- The piece passes a vertical shaft's torque to an eccentric below it, and keeps that eccentric from rising.
- Datum: the shaft's axis, at the eccentric's top face.
- Shaft: 7 mm steel, with a 2 mm cross hole 3.9 mm above the datum. A slotted spring pin, 2 × 12 mm, goes through it.
- Eccentric: a round peg, 4.8 mm across and 7.1 mm high, stands 8 mm from the axis. The line to it is square to the cross hole.
- Above: a fixed bearing comes down to 8.6 mm over the datum as the shaft rises.
- Torque: 0.8 N m at most, in either direction.
- It is in sight under the model and should be orange. One a year.

The room above decides the height: 7.8 mm leaves 0.8 mm under the bearing at the top of the stroke. For a single piece I print it in resin, coloured orange.

A round boss, 12 mm across, sits on the shaft with a 7.1 mm bore chamfered at both ends. It is as wide as the spring pin is long, so the pin bears over the full wall and nothing stands out. At 0.8 N m the pin presses on each wall with 0.8 / (2 × 0.0048) = 83 N. Over 2 × 2.45 mm that is 17 MPa, which the resin bears.

An arm 7.8 mm wide reaches 8 mm out to a 4.9 mm hole that drops over the peg. There the torque makes 0.8 / 0.008 = 100 N. The hole lies at right angles to the pin, so neither weakens the other's wall.

The part in CadQuery (millimetres):

```python
"""Orange crank. The origin is on the shaft's axis at mid-height, 3.9 above the eccentric's top face; the arm points toward +x."""

import cadquery as cq

PITCH = 8
BEAM_T = 7.8
GAP = 0.1  # the bore's play on the shaft
HOLE = 4.9
RECESS, RECESS_DEPTH, LEAD_IN = 5.8, 0.7, 0.3  # the recess has a sloping floor, which leads a pin in
CHAMFER = 0.4
JOURNAL = 7
CROSS_PIN = 2
BOSS = 12


def pin_hole():
    floor = BEAM_T / 2 - RECESS_DEPTH
    mouth = [(HOLE / 2, floor - LEAD_IN), (RECESS / 2, floor), (RECESS / 2, PITCH / 2), (0, PITCH / 2)]
    far_end = [(r, -z) for r, z in mouth[::-1]]
    return cq.Workplane("XZ").polyline(far_end + mouth).close().revolve(360, (0, 0), (0, 1))


def running_bore(shaft, low, high, play):
    """A bore for a steel shaft, with a lead-in at each end."""
    radius = (shaft + play) / 2
    return (
        cq.Workplane("XZ")
        .polyline([
            (0, low),
            (radius + CHAMFER, low),
            (radius, low + CHAMFER),
            (radius, high - CHAMFER),
            (radius + CHAMFER, high),
            (0, high),
        ])
        .close()
        .revolve(360, (0, 0), (0, 1))
    )


arm = cq.Workplane("XY").center(PITCH / 2, 0).slot2D(PITCH + BEAM_T, BEAM_T).extrude(BEAM_T / 2, both=True)
cross_pin = cq.Workplane("XZ").circle(CROSS_PIN / 2).extrude(BOSS, both=True)

result = (
    cq.Workplane("XY")
    .circle(BOSS / 2)
    .extrude(BEAM_T / 2, both=True)
    .union(arm)
    .cut(pin_hole().translate((PITCH, 0, 0)))
    .cut(running_bore(JOURNAL, -BEAM_T / 2, BEAM_T / 2, GAP))
    .cut(cross_pin)
)
```
